This removable cover closes the upper half of a cat litter box over a turning drum. Heights are from the floor, x from the body's middle toward the entry. It stands on the tub's lip, an oval of about 815 x 534 mm with its top at 196 mm, above a tub band of 820 x 539 mm that ends at 176. The drum's axis is at 362 mm, and its ring gear reaches 580 mm at x 205.
An oval lid of 378 x 360 mm, centred at x -142 and height 513, slopes down 20 degrees away from the entry. The rim under it, with a fan below, needs a seat 6.5 mm under the lid's edge, with holes for six 2.9 mm screws from below, on an oval of 354 x 336 mm. A round entry tube, about 280 mm outside, comes through at the +x end on the drum's axis, and a 72 mm button bezel sits on the -y side at height 354. A 10 kg cat may sit on the lid. 20,000 a year.

Lifted off by hand and sat on by a cat, the cover has to be light and stiff: a curved ABS shell 3.7 mm thick, 832 x 546 mm in plan. Its top rises to about 593 mm and passes over the ring gear.

Eight ribs inside stand on the tub's lip. Each also reaches 8 mm down outside the lip with 0.55 to 0.7 mm of play, as the lip narrows by 0.25 mm a side toward its top, so the dome centres itself and needs no fasteners. The lower edge ends 4.5 mm above the tub's band and turns inward there.

A ledge round the lid's opening carries the rim. Two struts cross the opening, 17 mm wide at its low end and 13 mm at its high end; they lead the melt to the low end of the ledge during injection. A pocket 104 mm wide under the lid's low edge gives fingers room to tip the lid off.

The mould draws upward. Only the entry and the button's hole face sideways, and each has a slide. The sprue stands on the ledge and is drilled out, where the rim hides the mark.

CAD program (build123d, mm):

```python
"""Dome."""

import functools
import math
from build123d import *

def sin(angle):
    return math.sin(math.radians(angle))


def cos(angle):
    return math.cos(math.radians(angle))


def tan(angle):
    return math.tan(math.radians(angle))


def polar(angle, r):
    """y and z from the drum's axis, at an angle from the bottom toward +y."""
    return r * sin(angle), -r * cos(angle)


WALL = 3
DRAFT = 1
RIB_DRAFT = 0.55
ROUND, RIB_ROUND = WALL / 2, 1.2  # inside corners between walls, and the roots of ribs
BOSS = {2.2: 2.5, 2.9: 3.2, 3.5: 3.8}  # radius at the tip
FULL = 2.9  # how full the plan is; 2 would be an ellipse
STEP = 15  # degrees between the stations round the plan
SEAM = 184
DOME_WALL = 3.7
HEM_H, HEM_IN = 3.5, 1.8  # the lower edge turns in toward the seam
DOME_ROWS = [(SEAM, 416, 273), (250, 413, 271), (315, 406, 266), (405, 387, 251), (467, 363, 230), (528, 317, 193), (560, 279, 163), (585, 235, 129), (600, 200, 104)]  # z, half length, half width
CREASE = [  # station, height of the crease, where its line meets the lid's lip, depth of the hollow inside the crease, crown
    (0, 577, 0, 0, 16), (15, 578, 7, 0, 15), (30, 581, 14, 4, 11), (45, 584, 21, 12, 9), (60, 581, 30, 16, 8), (75, 564, 42, 17, 6), (90, 532, 56, 14, 5),
    (105, 498, 74, 10, 4), (120, 466, 97, 6, 3), (135, 440, 126, 2, 2), (150, 428, 146, 0, 2), (165, 421, 164, 0, 2), (180, 418, 180, 0, 2)]
CREASE_BLEND = 5
DOME_RIBS = (30, 70, 110, 150, 210, 250, 290, 330)  # they stand on the tub's lip
FINGER_W, FINGER_REACH, FINGER_Z = 104, 30, 424
LID_TILT = 20
LID_PLANE = Plane((-142, 0, 513), x_dir=(cos(LID_TILT), 0, sin(LID_TILT)), z_dir=(-sin(LID_TILT), 0, cos(LID_TILT)))
LID_A = 189
LID_B = 180
LIP, LIP_H = 8, -3  # the dome's lip round the lid
SEAT, SEAT_H = 5, -6.5  # the rim's seat inside that lip
SEAT_LEDGE = 22
SPRUE_HOLE, SPRUE_AT = 8, LID_PLANE.from_local_coords((LID_A - 2, 0, SEAT_H))  # in the ledge, where the sprue is drilled out
STRUT_W, STRUT_ANGLE = 18, 12  # two struts cross the opening and lead the melt to the low end
LID_RESTS = (10, 70, 140, 220, 290, 350)  # one beside each of the rim's screws
RIM_SCREWS = [((LID_A - 12) * cos(a), (LID_B - 12) * sin(a)) for a in LID_RESTS]
BUTTON_TILT = 8.5
BUTTON_PLANE = Plane((0, -260.7, 354), x_dir=(1, 0, 0), z_dir=(0, -cos(BUTTON_TILT), sin(BUTTON_TILT)))
BEZEL_R = 36
BEZEL_SEAT = -1.2
BEZEL_TUBE = 32.2
BEZEL_BOSS = 33
BUTTON_HOLES = [(-BEZEL_BOSS, 0), (BEZEL_BOSS, 0), (-24, -66), (24, -66)]
TUB_LIP_TOP = 196
TUB_LIP = (407.8, 267.3)
AXIS_Z = 362
MOUTH = 320
ENTRY_X = MOUTH + 3
ENTRY_R = 135
ENTRY_DRAFT = 1.5
ENTRY_LEAD_IN = 1.3


def outline(points):
    """A sketch through corners (x, y) or (x, y, radius)."""
    with BuildSketch() as sketch:
        with BuildLine():
            Polyline(*[p[:2] for p in points], close=True)
        make_face()
        for x, y, radius in (p for p in points if len(p) > 2 and p[2] > 0):
            fillet(sketch.vertices().sort_by_distance((x, y, 0))[0], radius)
    face = sketch.sketch.face()
    return face if face.normal_at().Z > 0 else -face


def oblong(x0, x1, y0, y1, radius=0):
    return outline([(x0, y0, radius), (x1, y0, radius), (x1, y1, radius), (x0, y1, radius)])


def oval(a, b, shift=0):
    return Face(Wire([Edge.make_ellipse(a, b)])).moved(Pos(shift, 0))


def prism(face, root, tip, draft=0.0, on=Plane.XY, mode=Mode.ADD):
    """The face extruded from root to tip, narrowing by the draft."""
    face = on.offset(root).from_local_coords(face if tip > root else -face)
    extrude(face, abs(tip - root), taper=draft, mode=mode)


def pad(x0, x1, y0, y1, root, tip, radius=0, draft=DRAFT, on=Plane.XY, mode=Mode.ADD):
    prism(oblong(min(x0, x1), max(x0, x1), min(y0, y1), max(y0, y1), radius), root, tip, draft, on, mode)


def turned(points, at=((0, 0),), on=Plane.XY, mode=Mode.ADD):
    """A profile (r, z) revolved about the plane's normal, at each of the places."""
    body = Solid.revolve(Plane.XZ.from_local_coords(points if isinstance(points, Face) else outline(points)), 360, Axis.Z)
    add([body.moved(on.location * Pos(x, y)) for x, y in at], mode=mode)


def pegs(at, radius, root, tip, draft=RIB_DRAFT, on=Plane.XY, mode=Mode.ADD):
    """Round pegs of that radius at the tip, wider toward the root."""
    turned([(0, root), (radius + abs(tip - root) * tan(draft), root), (radius, tip), (0, tip)], at, on, mode)


def bores(at, d, start, end, on=Plane.XY):
    pegs(at, d / 2, start, end, 0, on, Mode.SUBTRACT)


def edges_at(part, level, axis=Axis.Z):
    """The edges that lie in one plane across the axis."""
    return ShapeList(e for e in part.edges() if all(abs((e @ t).dot(axis.direction) - level) < 0.001 for t in (0, 0.3, 0.7)))


def ovals(rows, mode=Mode.ADD, on=Plane.XY):
    """A ruled loft through ellipses (height, shift, half axes)."""
    loft([on.offset(h).from_local_coords(oval(a, b, shift)) for h, shift, a, b in rows], ruled=True, mode=mode)


def plan_point(a, b, angle, z):
    r = (abs(cos(angle)) ** FULL + abs(sin(angle)) ** FULL) ** (-1 / FULL)
    return Vector(a * r * cos(angle), b * r * sin(angle), z)


def ring(points):
    """A closed spline through the stations."""
    points = points[9:] + points[:9]
    return Wire([Edge.make_spline(points, periodic=True, parameters=list(range(len(points) + 1)))])


def dome_size(z):
    """Half length and half width at a height, on a smooth curve through the rows."""
    rows = DOME_ROWS
    k = max(0, min(sum(row[0] <= z for row in rows) - 1, len(rows) - 2))
    h = rows[k + 1][0] - rows[k][0]
    t = (z - rows[k][0]) / h

    def slope(j, i):
        low, high = max(j - 1, 0), min(j + 1, len(rows) - 1)
        spans = [(rows[n + 1][0] - rows[n][0], rows[n + 1][i] - rows[n][i]) for n in range(low, high)]
        return sum(rise / run ** 2 for run, rise in spans) / sum(1 / run for run, _ in spans)

    return [(1 + 2 * t) * (1 - t) ** 2 * rows[k][i] + t * (1 - t) ** 2 * h * slope(k, i) + t * t * (3 - 2 * t) * rows[k + 1][i] + t * t * (t - 1) * h * slope(k + 1, i) for i in (1, 2)]


def dome_point(angle, z):
    return plan_point(*dome_size(z), angle, z)


def meridian(angle, top, lip_angle, hollow, crown):
    """The dome's line at one station: eight points up the wall, one in the crease, seven over the deck to the lip."""
    crease = dome_point(angle, top)
    lip = LID_PLANE.from_local_coords(((LID_A + LIP) * cos(lip_angle), (LID_B + LIP) * sin(lip_angle), LIP_H))
    below = top - CREASE_BLEND * 0.01 / (crease - dome_point(angle, top - 0.01)).length
    wall = [dome_point(angle, SEAM + (below - SEAM) * share) for share in (0, 0.17, 0.34, 0.5, 0.64, 0.77, 0.89, 1)]
    start = CREASE_BLEND / (lip - crease).length
    deck = [crease + (lip - crease) * t + Vector(0, 0, crown * 4 * t * (1 - t) - hollow * 9.5 * t * (1 - t) ** 3) for t in (start + (1 - start) * k / 6 for k in range(7))]
    return wall + [(wall[-1] + crease * 2 + deck[0]) / 4] + deck


@functools.cache
def dome_skin(inset=0.0):
    """The dome as one solid, lofted in four bands: hem, wall, crease and deck."""
    grid = [meridian(*row) for row in CREASE + [(360 - a, z, 360 - lip, hollow, crown) for a, z, lip, hollow, crown in CREASE[-2:0:-1]]]
    count, last = len(grid), len(grid[0]) - 1

    def point(i, j, inset=inset):
        p = grid[i][j]
        if j == last:
            return p - LID_PLANE.z_dir * inset * 1.15
        ahead = (grid[i][j + 1] - p).normalized() if j != 7 else Vector()
        behind = (p - grid[i][j - 1]).normalized() if j not in (0, 9) else Vector()
        around = (grid[(i + 1) % count][j] - grid[i - 1][j]) * 8 - (grid[(i + 2) % count][j] - grid[i - 2][j])
        normal = around.cross(ahead + behind).normalized()
        return p - (normal if j else Vector(normal.X, normal.Y, 0)) * inset

    rings = [ring([point(i, j) for i in range(count)]) for j in range(last + 1)]
    hem = ring([point(i, 0, inset - 0.1 if inset else HEM_IN) - Vector(0, 0, HEM_H) for i in range(count)])
    bands = [Shell.make_loft(band).face() for band in ([hem, rings[0]], rings[:8], rings[7:10], rings[9:])]
    return Solid(Shell([Face(hem), *bands, Face(rings[-1])])).fix()


def finger_pocket(z, grow):
    """Plan of the pocket under the lid's low edge."""
    a, b = (LID_A + LIP) * cos(LID_TILT) + 2, LID_B + LIP + 2
    with BuildSketch() as sketch:
        Ellipse(a + FINGER_REACH + grow, b + FINGER_REACH + grow)
        Ellipse(a - grow, b - grow, mode=Mode.SUBTRACT)
        Rectangle(2 * a, FINGER_W + 2 * grow, align=(Align.MAX, Align.CENTER), mode=Mode.INTERSECT)
    return sketch.sketch.face().moved(Pos(LID_PLANE.from_local_coords((0, 0, LIP_H)).X, 0, z))


@functools.cache
def dome_form(inset=0.0):
    """The skin with the finger pocket; further in, also with the ledge that carries the rim."""
    with BuildPart() as pocket:
        loft([finger_pocket(FINGER_Z - inset, inset), finger_pocket(FINGER_Z + 36, inset + 2)], ruled=True)
        fillet(edges_at(pocket, FINGER_Z - inset), ROUND + inset / 2)
    with BuildPart() as form:
        add(dome_skin(inset))
        if inset:
            ovals([(SEAT_H - inset + rise, 0, LID_A + LIP + 1 + rise, LID_B + LIP + 1 + rise) for rise in (0, 12)], Mode.SUBTRACT, LID_PLANE)
            fillet(form.edges(Select.NEW), ROUND)
        add(pocket.part, mode=Mode.SUBTRACT)
        if inset:
            fillet(form.edges(Select.NEW), RIB_ROUND)
    return form.part


@functools.cache
def seat_cut():
    """The rim's seat with its opening and screw holes, all drafted for an upright pull."""
    rise, middle = 30, SEAT_H - DOME_WALL / 2
    lean = rise * tan(LID_TILT + 2 * DRAFT)
    with BuildPart() as opening:
        ovals([(h, (h - middle) * tan(LID_TILT), LID_A - SEAT_LEDGE + h / 30, LID_B - SEAT_LEDGE + h / 30) for h in (SEAT_H - DOME_WALL, SEAT_H)], on=LID_PLANE)
        for side in (-1, 1):
            pad(-2 * LID_A, 0, -STRUT_W / 2, STRUT_W / 2, FINGER_Z, SPRUE_AT.Z + 5, on=Plane((SPRUE_AT.X, 0, 0), x_dir=(cos(STRUT_ANGLE), side * sin(STRUT_ANGLE), 0), z_dir=(0, 0, 1)), mode=Mode.SUBTRACT)
    with BuildPart() as cut:
        ovals([(SEAT_H, 0, LID_A + SEAT, LID_B + SEAT), (SEAT_H + rise, lean / 2, LID_A + SEAT + lean / 2, LID_B + SEAT + 2.5)], on=LID_PLANE)
        add(opening.part)
        for u, v in RIM_SCREWS:
            ovals([(h, (h - middle) * tan(LID_TILT), 2.2 + (h - middle) / 40, 1.7 + (h - middle) / 40) for h in (SEAT_H - DOME_WALL, SEAT_H)], on=LID_PLANE.shift_origin(LID_PLANE.from_local_coords((u, v, 0))))
    return cut.part


def entry_radius(x):
    return ENTRY_R + (x - ENTRY_X) * tan(ENTRY_DRAFT)


def entry_chamfer(angle, radius):
    """Four points along the lead-in at one angle: inside the hole, where it starts, where it leaves the skin, and far outside."""
    out, centre = Vector(0, *polar(angle, 1)), Vector(ENTRY_X, 0, AXIS_Z)
    wall = Axis(centre + out * radius, Vector(1, 0, 0) + out * tan(ENTRY_DRAFT))
    edge, normal = max(dome_skin().find_intersection_points(wall), key=lambda hit: hit[0].X)
    start = edge - wall.direction * ENTRY_LEAD_IN
    end = edge + (out - Vector(normal.dot(out) / normal.X, 0, 0)).normalized() * ENTRY_LEAD_IN
    return centre + out * (radius - 3), start * 1.5 - end * 0.5, end * 1.5 - start * 0.5, Vector(480, 0, AXIS_Z) + out * (radius + 8)


@functools.cache
def entry_cut():
    """The entry's hole. Its lead-in lies under the entry tube's flange and clears that flange's rounded root."""
    radius = entry_radius(ENTRY_X) + WALL + 0.3
    with BuildPart() as cut:
        pegs([(0, AXIS_Z)], radius, 480, ENTRY_X, ENTRY_DRAFT, Plane.YZ)
        add(Solid.make_loft([ring(list(points)) for points in zip(*(entry_chamfer(angle, radius) for angle in range(0, 360, STEP)))], ruled=True))
    return cut.part


@functools.cache
def button_cut():
    """The bezel's seat and hole, with two notches that key it."""
    level = Plane(BUTTON_PLANE.from_local_coords((0, 0, -2.7)), x_dir=(1, 0, 0), z_dir=(0, -1, 0))
    with BuildPart() as cut:
        pegs([(0, 0)], BEZEL_R + 0.4, 90, BEZEL_SEAT, BUTTON_TILT + DRAFT, BUTTON_PLANE)
        pegs([(0, 0)], BEZEL_TUBE + 0.4, 20, -9, DRAFT, level)
        pegs(BUTTON_HOLES[:2], BOSS[2.2] + 0.4, 20, -9, DRAFT, level)
    return cut.part


def lip_station(angle):
    """A level plane on the outside of the tub's lip, with x pointing outward."""
    along = plan_point(*TUB_LIP, angle + 0.5, 0) - plan_point(*TUB_LIP, angle - 0.5, 0)
    return Plane(plan_point(*TUB_LIP, angle, 0), x_dir=(along.Y, -along.X, 0), z_dir=(0, 0, 1))


@functools.cache
def dome_room():
    """The dome's inside, with its ribs."""
    with BuildPart() as rib:  # stands on the lip and centres on it
        pad(-3.2, 16, -1.9, 1.9, 320, SEAM + 4, draft=RIB_DRAFT)
        prism(outline([(-5, TUB_LIP_TOP), (0.3, TUB_LIP_TOP), (0.5, SEAM + 6), (1.8, SEAM + 3), (-5, SEAM + 3)]), -3, 3, on=Plane.XZ, mode=Mode.SUBTRACT)
    with BuildPart() as room:
        add(dome_form(DOME_WALL))
        add([rib.part.moved(lip_station(angle).location) for angle in DOME_RIBS], mode=Mode.SUBTRACT)
    return room.part


with BuildPart() as dome:
    add(dome_form())
    add(dome_room(), mode=Mode.SUBTRACT)
    add([seat_cut(), entry_cut(), button_cut()], mode=Mode.SUBTRACT)
    bores([(SPRUE_AT.X, 0)], SPRUE_HOLE, SPRUE_AT.Z - 8, SPRUE_AT.Z + 4)

result = dome.part
```
